Inside the toy's torso a flat plunger slides up and down in slots that are open at the front. We need something to close them and to keep a small switch on its pegs.

All positions are x from the centre line, y backward from the torso's parting and z above the floor. The plunger's front face runs at y −1.8. The slotted shelves end at y −2.05, with tops at z 222 and 188, each 2.4 thick. A coil spring, 11.4 mm outside and centred at x 0, y 1.5, stands on the lower shelf, reaches up to z 217.5 and pushes with up to 6 N. It overhangs the shelf's front edge.

The switch case spans x 17 to 37 and z 210.4 to 220.6, with its front at y −1.95. Two bosses, 5.6 mm across at their ends, take 2.6 mm screws from the front: one at (x 13.4, z 200) ending at y 8, the other at (−11.4, 194.2) ending at y 18. In front of the slots, wires pass ahead of y −8. The switch's two leads run back to terminals under its case, at x 19 and 27.8, which reach down to z 204. Quantity: 60,000 a year.

A flat ABS moulding, 1.8 mm thick, lies against the shelves at y −2.05. That leaves the plunger 0.25 mm of play and the switch 0.1 mm, so neither can leave its place. The plate is L-shaped, because it only has to cover the slots and the switch. The L's corner must stay open, since the switch's leads pass through it to their terminals.

The spring reaches y −4.2, further forward than the plate's front face. I cut a window 11.4 mm wide above the lower shelf. At the plate the coil is only about 9 mm wide, so it moves without rubbing. A lip under the window stands 2 mm forward at shelf height and supports the part of the spring that overhangs.

The bosses lie deep behind the plate, at y 8 and 18. Two moulded tubes reach back to them and fit over their ends. They locate the cover before the screws go in. All of it draws out along y.

CAD program (build123d, mm):

```python
"""Mechanism cover. Shuts the plunger's slots and holds the switch on its pegs. Names with YOKE belong to the plunger."""

import math
from build123d import *

def rectangle(u0, u1, v0, v1, radius=0):
    return [(u0, v0, radius), (u1, v0, radius), (u1, v1, radius), (u0, v1, radius)]


WALL = 1.8
DRAFT = 1.2
PIN_DRAFT = 0.8
PLAY = 0.25
CLEAR_D = 2.9
BOSS_D = 5.6
WELL_D, WELL_BORE, WELL_FLOOR, WELL_SOCKET = 8.2, 5.5, 1.6, 1.2
HEAD_STROKE = 10
YOKE_T = 3.6
YOKE_Z = 236
YOKE_BAR = 8
SHELF_TOP = YOKE_Z - YOKE_BAR / 2 - HEAD_STROKE
SHELF_LOW = 188
SHELF_T = 2.4
HEAD_SPRING = dict(wire=0.7, outer=11.4, active_coils=6, free_length=38.5, fitted_length=29.5)
COVER_Y = -YOKE_T / 2 - PLAY
COVER = [(-16.5, 183.5, 3), (18, 183.5, 3), (18, 207), (38, 207, 2), (38, 221.5, 2), (-16.5, 221.5, 2)]
COVER_SCREWS = [((13.4, 200), 8), ((-11.4, 194.2), 18)]


def point(axis, u, v, at):
    return Vector(*{"X": (at, u, v), "Y": (u, at, v), "Z": (u, v, at)}[axis])


def swung(corner, angle, about=(0, 0)):
    u, v, *rest = corner
    c, s = math.cos(math.radians(angle)), math.sin(math.radians(angle))
    return (about[0] + u * c - v * s, about[1] + u * s + v * c, *rest)


def neighbours(corners):
    """Each corner with its radius and the directions of the edges that come and go."""
    spots = [Vector(c[0], c[1]) for c in corners]
    for i, corner in enumerate(corners):
        come, go = spots[i] - spots[i - 1], spots[(i + 1) % len(spots)] - spots[i]
        yield spots[i], corner[2] if len(corner) > 2 else 0, come.normalized(), go.normalized()


def inset(corners, by):
    """The outline moved inward."""
    hand = math.copysign(1, sum(a[0] * b[1] - a[1] * b[0] for a, b in zip(corners, [*corners[1:], corners[0]])))
    moved = []
    for spot, radius, come, go in neighbours(corners):
        spot += Vector(-come.Y - go.Y, come.X + go.X) * (hand * by / (1 + come.dot(go)))
        convex = math.copysign(1, come.cross(go).Z * hand)
        moved.append((spot.X, spot.Y, radius and max(radius - convex * by, 0.3)))
    return moved


def edges_of(axis, corners, at):
    runs = []
    for spot, radius, come, go in neighbours(corners):
        half = math.acos(max(-1, min(1, come.dot(go)))) / 2
        reach = radius * math.tan(half)
        run = [spot - come * reach, spot + (go - come).normalized() * (radius / math.cos(half) - radius), spot + go * reach] if radius else [spot]
        runs.append([point(axis, p.X, p.Y, at) for p in run])
    edges = []
    for run, following in zip(runs, [*runs[1:], runs[0]]):
        if len(run) == 3:
            edges.append(Edge.make_three_point_arc(*run))
        edges.append(Edge.make_line(run[-1], following[0]))
    return edges


def sketch(axis, corners, at):
    """An outline as a face across an axis."""
    return Face(Wire(edges_of(axis, corners, at)))


def faceted(axis, rows):
    """A ruled loft through outlines: rows of (place along the axis, outline)."""
    return Solid.make_loft([sketch(axis, corners, at).outer_wire() for at, corners in rows], ruled=True)


def prism(axis, corners, start, end, draft=DRAFT):
    """An outline extruded from start to end, narrowing by the draft."""
    if not draft:
        return Solid.extrude(sketch(axis, corners, start), point(axis, 0, 0, end - start))
    return faceted(axis, [(start, corners), (end, inset(corners, abs(end - start) * math.tan(math.radians(draft))))])


def turned(axis, centre, profile):
    """A revolve about a line along the axis: corners of (radius, place along the axis). The seam lies aslant, off every parting."""
    spots = [point(axis, *swung((r, 0), 37, centre), at) for r, at in profile]
    return Solid.revolve(Face(Wire.make_polygon(spots)), 360, Axis(point(axis, *centre, 0), point(axis, 0, 0, 1)))


def taper(length, draft=PIN_DRAFT):
    return abs(length) * math.tan(math.radians(draft))


def post(axis, centre, d, start, end, draft=PIN_DRAFT):
    """A round post or core pin, d across at its start."""
    return turned(axis, centre, [(0, start), (d / 2, start), (d / 2 - taper(end - start, draft), end), (0, end)])


def well(axis, centre, seat, root):
    """The tube of a screw well, whose socket takes the boss at seat."""
    return post(axis, centre, WELL_D, seat - math.copysign(WELL_SOCKET, root - seat), root, -DRAFT)


def well_hole(axis, centre, seat, mouth, socket=True):
    way = math.copysign(1, mouth - seat)
    floor, bore = seat + way * WELL_FLOOR, WELL_BORE / 2
    mouth_of_socket = [(0, seat - way * (WELL_SOCKET + 0.1)), (BOSS_D / 2 + 0.3, seat - way * (WELL_SOCKET + 0.1)), (BOSS_D / 2 + 0.1, seat)]
    start = [*mouth_of_socket, (CLEAR_D / 2, seat)] if socket else [(0, seat - way), (CLEAR_D / 2, seat - way)]
    return turned(axis, centre, [*start, (CLEAR_D / 2, floor), (bore, floor), (bore + taper(mouth - floor, DRAFT), mouth), (0, mouth)])


face, r = COVER_Y - WALL, HEAD_SPRING["outer"] / 2
with BuildPart() as cover:
    add(prism("Y", COVER, COVER_Y, face))
    add([well("Y", at, seat, COVER_Y) for at, seat in COVER_SCREWS])
    add(prism("Y", rectangle(-r - 1, r + 1, SHELF_LOW - SHELF_T, SHELF_LOW), face, face - 2))
    add([well_hole("Y", at, seat, face - 1) for at, seat in COVER_SCREWS], mode=Mode.SUBTRACT)
    add(prism("Y", rectangle(-r, r, SHELF_LOW, SHELF_TOP - SHELF_T - 1.8), COVER_Y + 1, face - 3, 0), mode=Mode.SUBTRACT)

result = cover.part
```
